Where the 11.97 mm drive shaft leaves a resin metering pump, a 7 mm wide lip seal sits in a 22 mm bore that is 10 mm deep from the pump's face, and something must keep it there against 0.25 MPa; 240 are needed a year. The pump's face is bolted to a 4 mm steel plate with a 44.5 mm hole round the shaft, and nothing else puts the shaft on the hole's centre. The seal is changed from the plate's far side, and the pump's face may be drilled where that helps.

The push on the seal is tiny: π/4 x (22² - 12²) x 0.25 = 67 N. Location matters more, so one turned piece does both jobs. It is 6061-T6, which cuts fast and is strong enough.

A spigot of 21.9 mm, 3 mm long, fills the rest of the seal's bore. It holds the seal endwise and centres the piece on the shaft. The flange is 44 mm across, a quarter of a millimetre clear all round in the plate's hole, so it lines the pump up with the plate.

The flange is 14 mm thick and stands 10 mm proud of the plate, so three M4 screws are reached easily. They sit on a 33 mm circle, where their 7 mm heads stay inside the rim. The 13 mm bore clears the turning shaft by 0.5 mm.

CAD program (build123d, mm):

```python
"""Pump gland. z = 0 is the spigot's end, against the seal; the pump's face lies at z = 3, and the flange rises from it."""

from math import cos, radians, sin
from build123d import *

CLEAR = {4: 4.5, 5: 5.5, 6: 6.6, 8: 9}
LEAD = 0.5
GLAND_OUT, GLAND_IN, GLAND_CIRCLE = [(21.9, 3), (44, 14)], [(13, 17)], 33
UP = (0, 0, 1)
ON_BASE = (Align.CENTER, Align.CENTER, Align.MIN)
CUT = Mode.SUBTRACT


def rod(d, length, at=(0, 0, 0), way=UP, mode=Mode.ADD):
    with Locations(Plane(at, z_dir=way)):
        Cylinder(d / 2, length, align=ON_BASE, mode=mode)


def bore(d, depth, at=(0, 0, 0), way=UP):
    rod(d, depth, at, way, CUT)


def holes(d, depth, points, z=0, way=UP):
    for x, y in points:
        bore(d, depth, (x, y, z), way)


def on_circle(r, angles):
    return [(r * cos(radians(a)), r * sin(radians(a))) for a in angles]


def length_of(steps):
    return sum(s[-1] for s in steps)


def contour(steps, lead):
    """(diameter, z) along turned steps, with a lead-in at each cylindrical end; lead is negative in a bore."""
    points, z = [], 0
    for step in steps:
        points += [p for p in ((step[0], z), (step[-2], z + step[-1])) if p not in points[-1:]]
        z += step[-1]
    if lead and len(steps[0]) == 2:
        points[:1] = [(steps[0][0] - 2 * lead, 0), (steps[0][0], abs(lead))]
    if lead and len(steps[-1]) == 2:
        points[-1:] = [(steps[-1][0], z - abs(lead)), (steps[-1][0] - 2 * lead, z)]
    return points


def half_section(outside, inside=None, lead=LEAD, mouth=0):
    outer = contour(outside, lead)
    inner = contour(inside, -mouth) if inside else [(0, 0), (0, outer[-1][1])]
    with BuildSketch(Plane.XZ) as half:
        Polygon(*[(d / 2, z) for d, z in outer + inner[::-1]], align=None)
    return half.sketch


GLAND_SCREWS = on_circle(GLAND_CIRCLE / 2, (30, 150, 270))

with BuildPart() as p:
    revolve(half_section(GLAND_OUT, GLAND_IN), Axis.Z)
    holes(CLEAR[4], length_of(GLAND_OUT), GLAND_SCREWS)

result = p.part
```
